A drone's blow-moulded hopper stands on load cells, and at each side its foot needs a seat that passes the weight down and keeps the foot in place. Take the foot's centre as datum, x outward: the foot is 40 mm long at the middle of its base, its end faces spread upward at about 40° and close in outward at about 17° each, its outer face is 13 mm out but may stray by 2.2 mm, and its base slopes by 2°, rising outward. The bought cell below has a flat top with two M4 threads 12 mm apart fore and aft, centred under the foot. About 200 N rests here, doubling in a hard pull-up, in sun, dust and wash water; 60,000 a year.

The seat must locate the foot without jamming it, because a jammed foot would push the load cell sideways. I make a shallow tray, open toward the hopper, with a 4 mm floor and 3 mm walls that stand 12 mm above it.

The end walls follow the foot's spreading faces with 0.8 mm of play, so the hopper finds its place as it is lowered. The outer wall stands 16 mm out, 3 mm from the nominal foot, which covers the 2.2 mm stray and leaves 0.8. The floor slopes by the same 2° as the foot, so the weight spreads over it.

PA6-GF30 is stiff enough and doesn't corrode. The shape opens upward, so it comes out of a plain two-part mould. Two countersunk M4 screws go into the cell, with their heads just below the floor so that the foot can't stand on them.

CAD program (build123d, mm):

```python
"""Hopper cradle. Spreads the hopper's weight, and keeps its foot over the load cell."""

import math
from build123d import *

FALL = 0.035  # of the hopper's faces, away from its parting
FOOT_OUT = 13
FOOT_HALF = 20
CRADLE_FLOOR, CRADLE_WALL, CRADLE_H, CRADLE_IN, CRADLE_PLAY, CRADLE_SCREW = 4, 3, 12, 10, 0.8, 6
FOOT_STRAY = 2.2
CUT = Mode.SUBTRACT


def tan(degrees):
    return math.tan(math.radians(degrees))


def turned(*profile, arc=360):
    """An (r, z) outline revolved about z."""
    return Solid.revolve(Face(Wire.make_polygon([(r, 0, z) for r, z in profile])), arc, Axis.Z)


def block(x0, x1, y0, y1, z0, z1):
    return Solid.make_box(x1 - x0, y1 - y0, z1 - z0, Plane((x0, y0, z0)))


def cradle_body(grow, floor):
    """What lies within the flanks of the hopper's foot, grown; z = 0 on the load cell."""
    body = block(-60, 60, -60, 60, -20, CRADLE_FLOOR + CRADLE_H)
    for p, n in (((FOOT_OUT + FOOT_STRAY, 0), (1, 0, -0.05)), ((0, FOOT_HALF), (0.3, 1, -0.8)), ((0, -FOOT_HALF), (0.3, -1, -0.8))):
        body = body.split(Plane(Vector(*p, CRADLE_FLOOR) + Vector(n).normalized() * grow, z_dir=n), Keep.BOTTOM)
    return body.split(floor, Keep.TOP)


def cradle_skin():
    return cradle_body(CRADLE_PLAY + CRADLE_WALL, Plane.XY).split(Plane((-CRADLE_IN, 0, CRADLE_H / 2), z_dir=(1, 0, tan(3))), Keep.TOP)


def countersink(x, y):
    return Pos(x, y, CRADLE_FLOOR - 0.4) * turned((0, 1), (4.55, 1), (4.48, 0), (2.2, -2.28), (2.15, -5), (0, -5))


with BuildPart() as cradle:
    add(cradle_skin())
    add(cradle_body(CRADLE_PLAY, Plane((0, 0, CRADLE_FLOOR), z_dir=(-FALL, 0, 1))), mode=CUT)
    add([countersink(0, s * CRADLE_SCREW) for s in (1, -1)], mode=CUT)

result = cradle.part
```
